Our robot's disinfectant tank needs a permanent top through which people pour, and through which a hand can reach in to clean.

Datum: the tank's centre, on its rim; x sideways, y rearward, z up, mm.
- Tank: polypropylene, 336 square, corners of 28, wall 3. Two columns rise through its top: 81 in diameter at the centre, 73 at (−45, 98).
- Sieve: flange 107 in diameter, lifts out, at (−81, −81), resting at z 1. Its body needs a hole of 102.
- Housing above: a pouring collar 276 square reaches down to z 3. Round it lies a foam gasket, 8 wide, whose squeezed underside is at z 12.8. Screws of 3.5 come down at (±115, 0) and (0, ±115), from faces at z 2, and reach z −8. The housing's inside is 344 square at the rim and rounds in to 333 at z 12.8.

When the box is lifted for service, the drained tank and basin, some 3 kg, hang from those screws. Spilt liquid must end up in the tank. 800 a year.

The tank is polypropylene, so the lid is too, and the two can be welded. Its outline has steps, a dish and posts at several levels, which a 3 mm moulding gives in one piece.

At the rim a flange stands out 2 mm past the tank, and a hot-gas fillet runs under it. A tapered lip, 7 mm deep with 0.3 mm of play, centres the lid before welding.

The middle is a bowl 278 mm square, just wider than the pouring collar. Its raised border, at 12.8 mm, meets the gasket. The floor falls by 2.5 to 4 mm toward the central column, and the hole there leaves a gap of about 1 mm, so whatever misses the sieve runs into the tank.

The 102 mm hole has a collar 13 mm deep, which stiffens the floor and seats the sieve's flange. Four posts, 8 mm in diameter, end at z 2 with blind screw holes. Each carries about 7 N of weight when the box is lifted. The squeezed gasket adds far more, and at all times: 8,900 mm² of soft foam at about 0.04 MPa push with some 350 N, so up to 90 N a post. Together that is near 100 N on 7 mm of full 3.5 mm thread, or 1.2 MPa in shear, which polypropylene bears.

CAD program (CadQuery, mm):

```python
"""Tank lid. z = 0 on the tank's rim. Its flange covers the rim and stands out for the fillet weld, and a tapered lip centres it.
The hand hole takes the filler sieve; what is spilt beside it runs in by the narrow gap round the central column, the chimney."""

from math import radians, tan
import cadquery as cq


def pair(x, y):
    return [(-x, y), (x, y)]


pilot = {2.9: 2.3, 3.5: 2.8}
box_wall = 3.2
box_top = 755
cover_r = 14
cover_t = 3
mouth = 270
spoke_h = 18
tank_screws = pair(115, 0) + [(0, -115), (0, 115)]
pp_wall = 3
basin_z = 452
basin_h = 81
blower_at = (-45, 98)
dome_d = 77
gasket_t = 6
gasket_squeeze = 2
tank_z, tank_h, tank, tank_r = basin_z + basin_h + gasket_t - gasket_squeeze, 195, 336, 28
lid_lap = 2
lid_mouth = mouth + 8.4
lid_gasket_t = 6
lid_squeeze = 2
lid_step, lid_play, lid_lip, funnel_fall, funnel_flat, chimney_hole = 3.5, 0.3, 7, 4.5, 100, 83.6
hand_hole = 102
hand_at = (-81, -81)
hand_collar = (-12, 1)
sieve_d = 107
lid_top = box_top - cover_t - box_wall - lid_gasket_t + lid_squeeze
MIDDLE = ((0, 0),)


def pad(span, size, at=MIDDLE, r=0, taper=0, edge=0):
    """A circle (size: its diameter) or rounded rectangle, extruded over span. It narrows by taper toward the far end, which is rounded by edge."""
    start, end = span
    way = 1 if end > start else -1
    base = cq.Workplane(cq.Plane((0, 0, start), (1, 0, 0), (0, 0, way)))
    if isinstance(size, tuple):
        base = base.placeSketch(cq.Sketch().rect(*size).vertices().fillet(r))
    else:
        base = base.pushPoints([(x, way * y) for x, y in at]).circle(size / 2)
    body = base.extrude(abs(end - start), taper=taper)
    if edge:
        body = body.faces(">Z" if way > 0 else "<Z").edges().fillet(edge)
    return body


def less(size, wall):
    return tuple(s - 2 * wall for s in size)


def lean(height, angle):
    return height * tan(radians(angle))


lid_h, lid_mouth_r = lid_top - tank_z - tank_h, cover_r + (lid_mouth - mouth) / 2


def funnel(drop):
    """All that lies above the lid's dished floor, lowered by drop."""
    reach = 0.75 * lid_mouth
    return (
        cq.Workplane("XZ")
        .polyline([(0, -funnel_fall - drop), (funnel_flat / 2, -funnel_fall - drop), (reach, -drop), (reach, lid_h), (0, lid_h)])
        .close()
        .revolve(360, (0, 0), (0, 1))
    )


lid_boss_top = box_top - cover_t - spoke_h - tank_z - tank_h

w, size, r = pp_wall, (tank, tank), tank_r
bowl = pad(
    (lid_h, -funnel_fall - w - 1), less((lid_mouth, lid_mouth), -w), r=lid_mouth_r + w, taper=2
).intersect(funnel(w))
hollow = pad(
    (lid_h, -funnel_fall - 1), (lid_mouth, lid_mouth), r=lid_mouth_r, taper=2
).intersect(funnel(0))

part = (
    pad((0, lid_h), less(size, lid_step), r=r - lid_step, taper=1, edge=6)
    .union(pad((0, w), less(size, -lid_lap), r=r + lid_lap, taper=1))
    .union(pad((0, -lid_lip), less(size, w + lid_play), r=r - w - lid_play, taper=8))
    .cut(pad((-lid_lip, lid_h - w), less(size, lid_step + w - 0.2), r=r - lid_step - w, taper=1, edge=6 - w))
    .union(bowl)
    .cut(hollow)
    .cut(pad((0, -funnel_fall - w - 1), chimney_hole, taper=2))
)
for end in hand_collar:
    part = part.union(pad((-funnel_fall, end), sieve_d + 0.6, [hand_at], taper=1))
part = (
    part.cut(pad(hand_collar[::-1], hand_hole + lean(2 * (hand_collar[1] - hand_collar[0]), 1), [hand_at], taper=1))
    .union(pad((-funnel_fall, lid_boss_top), 8, tank_screws, taper=1))
    .union(pad((-funnel_fall, lid_boss_top - 15), 8, tank_screws, taper=1))
    .cut(pad((lid_boss_top, lid_boss_top - 12.5), pilot[3.5], tank_screws))
    .cut(pad((0, -funnel_fall - w - 1), dome_d - 1.5, [blower_at], taper=2))
)

result = part
```
